Needed: the moving piston of a gas volume adjuster, displacing at least 60 cm³ in a honed stainless barrel of 50 mm bore. Measure from its front face, where the drive nut seats, toward the gas.

- Nut: a 23.8 mm spigot 14 mm long, under a 6 mm flange. Three M4 x 16 screws pass the flange on a 35 mm circle, one of them opposite the guide peg.
- Drive screw: 16 mm across, reaching 54 mm deep at full return.
- Guide peg: 5.5 mm, fixed in the barrel, its tip 21.5 mm from the axis. It stops rotation against 0.8 N·m. Over the 40 mm stroke it lies 6 to 46 mm deep, in a hole 8 mm wide through the barrel's wall.
- Seal: a nitrile O-ring, 44.5 x 3 mm, which must never cross that hole.
- End stop: a flat face 64 mm deep at full advance.
- Gas: dry air or nitrogen, from vacuum (190 N pull) to 3 bar (590 N push).
- Temperature 18 to 22 °C. Make 200 a year.

Sliding in a honed steel bore without scoring it suits acetal, turned from bar with the keyway and screw holes milled. At 49.8 mm it has 0.2 mm of play; 4 °C changes its diameter by only about 0.02 mm. The 40 mm stroke sweeps 1,963 mm² x 40 mm = 78.5 cm³.

The O-ring's groove is 44.8 mm in diameter, which squeezes the 3 mm cord by 13 % and keeps drag low. It starts 55 mm deep. The peg's hole reaches 50 mm at full return, so the seal always stays on unbroken bore.

The keyway is 5.7 mm wide, for 0.2 mm of play on the peg. It runs out at the front and stops about 4 mm short of the groove, so it opens no leak past the seal.

A 17 mm blind bore, 55 mm deep, swallows the drive screw and leaves the gas end closed. The overall length of 64 mm sets the advance stop. Pressure clamps the plunger against the nut, so of the gas load the M4 threads in the plastic carry only the 190 N vacuum pull.

The model, in CadQuery:

```python
"""Plunger."""

from math import radians, tan
import cadquery as cq

POINT = tan(radians(20)) / 2  # length of a 140 degree drill point, in diameters
BREAK = 0.5  # edge chamfer
BARREL_BORE = 50
LEAD_NUT_END = -14
NUT_BODY = 24
NUT_PCD = 35
PLUNGER_L = 64
PLUNGER_GROOVE = -57
PLUNGER_BORE, PLUNGER_FLOOR = 17, -55
PLUNGER_TAP_D, PLUNGER_TAP_PITCH, PLUNGER_TAP_END = 4, 0.7, -12
PLUNGER_GROOVE_D = 44.8  # squeezes the sliding O-ring 13 %
KEYWAY_W, KEYWAY_END, KEYWAY_FLOOR = 5.7, -48, 20.5
SEAL_GROOVE_W = 4


def drilled(d, end):
    """A drill of diameter d, from z = 0 down to end, with its point beyond."""
    return (
        cq.Workplane("XZ")
        .polyline([(0, 0), (d / 2, 0), (d / 2, end), (0, end - POINT * d)])
        .close()
        .revolve(360, (0, 0, 0), (0, 1, 0))
    )


d = BARREL_BORE - 0.2
plunger = (
    cq.Workplane("XY")
    .circle(d / 2)
    .extrude(-PLUNGER_L)
    .faces("<Z or >Z")
    .edges()
    .chamfer(BREAK)
)

seal_groove = (
    cq.Workplane("XY", origin=(0, 0, PLUNGER_GROOVE))
    .circle(d)
    .circle(PLUNGER_GROOVE_D / 2)
    .extrude(SEAL_GROOVE_W / 2, both=True)
)
nut_seat = cq.Workplane("XY").circle(NUT_BODY / 2).extrude(LEAD_NUT_END - 1)
plunger = plunger.cut(seal_groove).cut(nut_seat).cut(drilled(PLUNGER_BORE, PLUNGER_FLOOR))

tap = (
    cq.Workplane("XY")
    .circle(PLUNGER_TAP_D / 2)
    .extrude(PLUNGER_TAP_END)
    .union(drilled(round(PLUNGER_TAP_D - PLUNGER_TAP_PITCH, 1), PLUNGER_TAP_END - 1.6 * PLUNGER_TAP_PITCH))
    .val()
)
nut_screws = (
    cq.Workplane("XY")
    .polarArray(NUT_PCD / 2, 30, 360, 3)
    .eachpoint(lambda place: tap.moved(place))
)
plunger = plunger.cut(nut_screws)

keyway = (
    cq.Workplane("ZX", origin=(0, KEYWAY_FLOOR, 0))
    .slot2D(-2 * KEYWAY_END + KEYWAY_W, KEYWAY_W)
    .extrude(d)
)
result = plunger.cut(keyway)
```
